- What it does: gives a dark drone frame a pale field on its left flank for the fleet number.
- It is bonded to the frame's outer skin. With x forward from the frame's centre and z up from the arm axes, the skin is flat at y = 72 up to x = 89, then curves inward with a 110 mm radius.
- Below z = -12 the skin rounds under. Above z = 15.5 the canopy begins.
- A leg's collar stands out behind it and an arm's collar ahead: stay between x = 48 and x = 115.
- It carries no load but must stay on in rain, sun and propeller wash.
- 200 a year.

All this piece needs is a surface that follows the skin and takes paint. I make it 1.2 mm thick throughout, with its back on the skin's own curve, so the adhesive film stays even from the flat part round into the bend. A flat plate would stand off at the front.

It runs from z = -8 up to 15.5. That keeps its whole back above the rounded belly and ends it level with the canopy's edge. The lower edge is 57 mm long and the upper 44, with a raked rear end, and both ends stay clear of the collars. The lower corners are slightly rounded.

It is printed in PA12 powder, which needs no tool for the curve, and painted pale grey.

The part in CadQuery (millimetres):

```python
"""Left side panel."""

import cadquery as cq

NOSE_X, TAIL_X, HALF_W = 181, -162, 72
PLAN = [(NOSE_X, 37, 8), (117, HALF_W, 110), (-117, HALF_W, 110), (TAIL_X, 47, 20)]  # x, y, corner radius
SHEET = 1.5
SOCKET = 28
DECK = SOCKET / 2 + SHEET


def plan(by=0):
    """The frame's outline from above, set in by so much, as a block from below the panel to the deck."""
    corners = PLAN + [(x, -y, r) for x, y, r in reversed(PLAN)]
    sharp = cq.Workplane("XY", origin=(0, 0, -9)).polyline([c[:2] for c in corners]).close()
    if by:
        sharp = sharp.offset2D(-by, "intersection")
    block = sharp.extrude(DECK + 9)
    for x, y, r in corners:
        corner = cq.selectors.NearestToPointSelector((x, y, (DECK - 9) / 2))
        block = block.edges("|Z").edges(corner).fillet(max(r - by, 2))
    return block


side = (
    cq.Workplane("XZ", origin=(0, 40, 0))
    .polyline([(66, DECK), (49, -8), (106, -8), (110, DECK)])
    .close()
    .extrude(-40)
    .edges("|Y")
    .edges(cq.selectors.NearestToPointSelector((49, 60, -8)))
    .fillet(1)
    .edges("|Y")
    .edges(cq.selectors.NearestToPointSelector((106, 60, -8)))
    .fillet(2)
)

result = plan(-1.2).cut(plan()).intersect(side)
```
